Small play food in a toy shopping trolley is kept from falling out at the front by this upright wall, which must take a 110 N push on its middle under EN 71-1. It stands on a level floor between two sides 220 mm apart, in facing vertical grooves 6.6 mm wide and 5 mm deep, whose round upper ends (3.3 mm radius) stop 101.5 mm above that floor. The sides are drawn together by other pieces that this one must not hold apart; children touch its top edge, and the trolley is made 10,000 times a year.

I rout it from 6 mm plywood, which stays flat at this thickness where a solid board would cup and bind. That leaves 0.6 mm of play in the groove for varnish and for scatter in the sheet.

It is 229.5 mm long. The groove floors are 230 mm apart, so it never stops the sides closing, and it still sits 4.75 mm deep at each end. At 100 mm high, the push gives 110 x 220 / 4 / 600 = 10 MPa if the whole height shares it, which plywood takes easily.

All edges round both faces get a 1.5 mm radius. It spares fingers and leads the ends into the grooves. It also makes the top corners fit: at 100 mm the groove's round end is only 5.5 mm wide, and a square 6 mm edge would jam there.

The model, in FreeCAD:

```python
"""Front panel, lying flat: its height runs along Y, half of it to each side of the origin, and one face is on Z = 0."""

import FreeCAD as App
import Part
from FreeCAD import Vector

CLEAR = 220  # between the sides
EASE = 1.5  # edge radius
GROOVE_DEPTH = 5
PANEL_T = 6
PANEL_L = CLEAR + 2 * GROOVE_DEPTH - 0.5  # short of the groove floors, so that it never holds the sides apart
FRONT_H = 100
width = FRONT_H

board = Part.makeBox(PANEL_L, width, PANEL_T, Vector(-PANEL_L / 2, -width / 2, 0))
face_edges = [e for e in board.Edges if abs(e.Vertexes[0].Z - e.Vertexes[1].Z) < 1e-6]
board = board.makeFillet(EASE, face_edges)  # on the ends it leads into the grooves

result = board
Part.show(result)
```
